A flat guard plate stands beside the generator's belt. Add the wall that closes the belt's front and top against hands and grass; it is welded to the plate.

Zero is the generator's shaft, x rearward, z up, with depth measured from the plate's outer face towards the belt. The belt is 13 mm wide, its middle at depth 16. The generator's pulley is 79 mm across and moves up to 11 mm forward when the belt is tightened. The engine's pulley, 113 mm across, sits at x 311, z 46; from x 234 on the guard of the engine's main belts covers the top of this belt too, and the engine's case stands beside it. A clutch, 135 mm across, turns at x -85, z 91, beginning at depth 34.

The plate is 2 mm thick. Its mounting foot sticks out forward between z -57 and -24, through the wall's line. Production is 150 a year.

The wall follows the belt from below the generator, over its pulley and back towards the engine. One strip of 2 mm S235 with two bends does this and stiffens the plate at the same time.

It rises at x -59, slants over the pulley and then climbs rearward to x 233, z 129. With the generator swung fully forward, about 6 mm remain to its pulley.

The strip is 42 mm deep along the top, which is 19.5 mm past the belt's far edge. At the front it is cut back to 32 mm, so that it ends 2 mm short of the clutch and still covers the belt.

A notch 2 mm deep and 33 mm high lets the plate's foot through. Both cut-outs are made by laser in the flat, and the brake then needs only its standard 2 mm inside radius.

The model, in build123d:

```python
"""Charge guard rim."""

import math
from build123d import *

BEND_R = {2: 2, 3: 4, 4: 5, 6: 8}  # inside radius by thickness
ROTOR_X = -286
ROTOR_Z = 210
REAR_BEAM, REAR_BEAM_AT = 40, (206, 87)
DECK_Z = 290
DECK_T = 8
CROSS_TUBES_X = (150, 472)
GENERATOR_X = 5
GENERATOR_Z = 377
CLUTCH_Y0 = 140
GUARD_T = 2
CHARGE_GUARD, CHEEK_Y, CHARGE_RIM_Y = [(-59, -57), (-59, 19), (-15, 55), (233, 129)], 106, 148  # from the generator
CHARGE_LUGS, CHARGE_LUG_H = [(ROTOR_X + REAR_BEAM_AT[0], ROTOR_Z + REAR_BEAM_AT[1] + REAR_BEAM / 2), (CROSS_TUBES_X[0], DECK_Z - DECK_T)], 22


def outline(*corners):
    """A polygon; a third number rounds that corner."""
    points = [c[:2] for c in corners]
    if sum(a[0] * b[1] - a[1] * b[0] for a, b in zip(points, points[1:] + points[:1])) < 0:
        points.reverse()
    with BuildSketch(mode=Mode.PRIVATE) as shape:
        Polygon(*points, align=None)
        for corner in corners:
            if len(corner) == 3:
                fillet(shape.vertices().sort_by_distance((*corner[:2], 0))[0], corner[2])
    return shape.sketch


def folded(points, t, r=None):
    """The section of a sheet that is bent along points, with its thickness to their left."""
    r = r or BEND_R[t]
    ways = [(Vector(b) - Vector(a)).normalized() for a, b in zip(points, points[1:])]
    near, far = [], []
    for point, a, b in zip(points, ways[:1] + ways, ways + ways[-1:]):
        turn = a.cross(b).Z
        other = Vector(point) + Vector(0, 0, 1).cross(a + b) * (t / (1 + a.dot(b)))
        radii = [(), ()] if abs(turn) < 1e-6 else [(r + t,), (r,)] if turn > 0 else [(r,), (r + t,)]
        near.append((*point, *radii[0]))
        far.append((other.X, other.Y, *radii[1]))
    return outline(*near, *far[::-1])


def block(x0, x1, y0, y1, z0, z1, r=0):
    """A box between these faces, with its edges rounded by r."""
    with BuildPart(mode=Mode.PRIVATE) as box:
        with Locations(((x0 + x1) / 2, (y0 + y1) / 2, (z0 + z1) / 2)):
            Box(abs(x1 - x0), abs(y1 - y0), abs(z1 - z0))
        if r:
            fillet(box.edges(), r)
    return box.part


CHARGE_BOLTS = [(x - GENERATOR_X, z + CHARGE_LUG_H - GENERATOR_Z) for x, z in CHARGE_LUGS]

(x0, z0), (x1, z1), width = *CHARGE_GUARD[-2:], CHARGE_RIM_Y - CHEEK_Y
with BuildPart() as rim:
    with BuildSketch(Plane.XZ):
        add(folded(CHARGE_GUARD, GUARD_T))
    extrude(amount=-width)
    add(block(CHARGE_BOLTS[0][0], x0, 0, GUARD_T, CHARGE_GUARD[0][1], CHARGE_BOLTS[0][1] + 14), mode=Mode.SUBTRACT)  # notch for the cheek's foot
    with Locations(Location((x0, 0, z0), (0, math.degrees(math.atan2(z0 - z1, x1 - x0)), 0))):  # it passes the clutch
        add(block(-120, 15, CLUTCH_Y0 - 2 - CHEEK_Y, width, -120, 20), mode=Mode.SUBTRACT)

result = rim.part
```
